A tiny camera under an aircraft's nose is tilted by hand through 70°, from level downward, and this is the left half of its housing, 100,000 a year. From the tilt axis and the middle plane, where the right half is glued on and enters it with a 1.2 mm peg, 1.8 mm long and 3.85 mm behind the axis, the camera's body is 8 mm wide, 7.6 mm high and reaches from 2.15 mm behind to 0.45 mm ahead, and its 5.5 mm lens ends 6.3 mm ahead. The nose's cheek stands 6.9 mm out, with a seat 5.4 mm across to 8.3 mm for an O-ring of 3 x 1.5 mm and then a 3.2 mm bearing slot to 9.05 mm; fixed ribs above, 5.2 mm before and behind the axis and down to 4.1 mm over it, end the tilt, and a flat cable 3.4 mm wide leaves upward between them.

The housing has to turn between fixed neighbours, so it is a drum about the tilt axis: 5.5 mm radius, 6.5 mm to its side, with 1.05 mm walls in moulded ABS. A 3.0 mm trunnion runs out to 8.95 mm and carries the O-ring, whose squeeze holds the angle.

A short snout ends 6.6 mm ahead, 0.3 mm past the lens, and guards it from scratches. Inside, ribs before the camera's body and a boss behind it leave about 0.1 mm, so it needs no glue. The boss also has the hole for the other half's peg. As solid wedges, the ribs would be up to 2.3 mm thick, and beyond a hole only 2.4 mm deep, enough for the peg, the boss would be solid and 3.2 mm across: two to three times the walls, so the drum's outside would sink there. Each rib is therefore 0.7 mm thick, growing to 0.8 mm at the drum's end, and the hole is 5.4 mm deep, which leaves walls of about 1 mm round it and 1.1 mm at its end. Another rib, across the drum's end, stops the body sideways. At 1.05 mm and from wall to wall it would join the first two into 1.8 mm of solid, so it is 0.7 mm thick too, and ends 2 mm above and below the axis, clear of them.

The cable leaves through a horn that reaches 6.7 mm from the axis and leans 35° back when the camera is level. Tilted 70°, it leans 35° forward. At both ends it meets one of the fixed ribs, so the cable's way out is also the stop.

The model, in CadQuery:

```python
"""Camera left: z is the tilt axis and z = 0 the middle plane, with this half at -z; the lens looks toward +y, and up is -x."""

from math import radians, tan
import cadquery as cq

WALL = 1.0
THIN = 1.05  # the housing's walls
DRAFT = 0.6
LEAN = tan(radians(DRAFT))
GAP = 0.1
END_PLAY = 0.05
LEAD_IN = 0.3
CAMERA_R = 5.5
CAMERA_HALF = 6.5
CAMERA_TILT = 70
SNOUT_R = 3.9
SNOUT_L = 6.6
LENS_D = 5.5
SENSOR, SENSOR_BACK, SENSOR_STOP = (8, 2.6, 7.6), -2.15, 2.9  # ribs that far from the lens's axis hold it back
SENSOR_RIB_T, END_RIB_L = 0.7, 4  # thinner than the walls, so that the drum doesn't sink; the end's rib stays clear of the other two
CAMERA_PEGS, CAMERA_PEG_D, CAMERA_BOSS_D = [(-3.85, 0)], 1.2, 3.2
HORN_W, HORN_HALF, HORN_R, HORN_SLOT = 3.4, 2.8, 6.7, (1.3, 1.8)  # the lead's way out, and the tilt's stop
HORN_HEADING = 90 + CAMERA_TILT / 2  # from +y


def spoke(heading, width, start, end, depth):
    """A strip that runs out from the origin, from z = 0 down."""
    return (
        cq.Workplane("XY")
        .transformed(rotate=(0, 0, heading + 90))
        .center((start + end) / 2, 0)
        .rect(end - start, width)
        .extrude(-depth)
    )


TRUNNION_D = 3.0
TRUNNION_END = 8.95


def turned(points):
    """A profile of (radius, z) points revolved about z."""
    return cq.Workplane("XZ").polyline(points).close().revolve(360, (0, 0, 0), (0, 1, 0))


def pin(d, start, end, way=1, tip=0):
    """A round post or hole down along z with draft from start to end, and a chamfer there."""
    r, end_r = d / 2, d / 2 - way * LEAN * (start - end)
    corner = [(end_r, end + tip), (end_r - tip, end)] if tip else [(end_r, end)]
    return turned([(0, start), (r, start), *corner, (0, end)])


def bore(d, mouth, end, lead_in=0.15):
    """A straight hole down along z, with a lead-in at its mouth."""
    return turned([(0, mouth), (d / 2 + lead_in, mouth), (d / 2, mouth - lead_in), (d / 2, end), (0, end)])


def camera_room():
    """The room in one half of the camera's housing, which stands on its parting face with the lens toward +y."""
    room = pin(2 * (CAMERA_R - THIN), 0, -(CAMERA_HALF - THIN), tip=LEAD_IN)
    for y, z in CAMERA_PEGS:
        room = room.cut(pin(CAMERA_BOSS_D, 0, -CAMERA_HALF, way=-1).translate((-z, y, 0)))
    end_rib = (
        cq.Workplane("XY")
        .workplane(offset=-(SENSOR[0] / 2 + GAP))
        .rect(END_RIB_L, SENSOR_RIB_T)
        .extrude(-CAMERA_HALF)
    )
    room = room.cut(end_rib)
    front = SENSOR_BACK + SENSOR[1] + END_PLAY
    spread = 2 * LEAN * CAMERA_HALF
    for s in (1, -1):
        rib = (
            cq.Workplane("XY")
            .workplane(offset=-CAMERA_HALF)
            .center(s * (SENSOR_STOP + CAMERA_R) / 2, front + SENSOR_RIB_T / 2)
            .rect(CAMERA_R - SENSOR_STOP + spread, SENSOR_RIB_T + spread)
            .extrude(CAMERA_HALF, taper=DRAFT)
        )
        room = room.cut(rib)
    lens = cq.Workplane("XZ").circle((LENS_D + GAP) / 2).extrude(-(SNOUT_L + 1))
    slot = spoke(HORN_HEADING, HORN_SLOT[0], CAMERA_R - 2 * WALL, HORN_R + 1, HORN_SLOT[1])
    return room.union(lens).union(slot)


def camera_half():
    drum = pin(2 * CAMERA_R, 0, -CAMERA_HALF).faces("<Z").edges().fillet(WALL)
    tip = THIN - LEAD_IN
    snout = (
        cq.Workplane("XY")
        .polyline([(0, 0), (SNOUT_R, 0), (SNOUT_R, SNOUT_L - tip), (SNOUT_R - tip, SNOUT_L), (0, SNOUT_L)])
        .close()
        .revolve(180, (0, 0, 0), (0, 1, 0))
    )
    part = (
        drum.union(snout)
        .union(spoke(HORN_HEADING, HORN_W, 0, HORN_R, HORN_HALF))
        .union(pin(TRUNNION_D, -CAMERA_HALF, -TRUNNION_END, way=0, tip=LEAD_IN))
        .cut(camera_room())
    )
    for y, z in CAMERA_PEGS:
        hole = bore(CAMERA_PEG_D + GAP, 0, -(CAMERA_HALF - THIN - END_PLAY))  # deeper than the peg, to core the boss
        part = part.cut(hole.translate((-z, y, 0)))
    return part


result = camera_half()
```
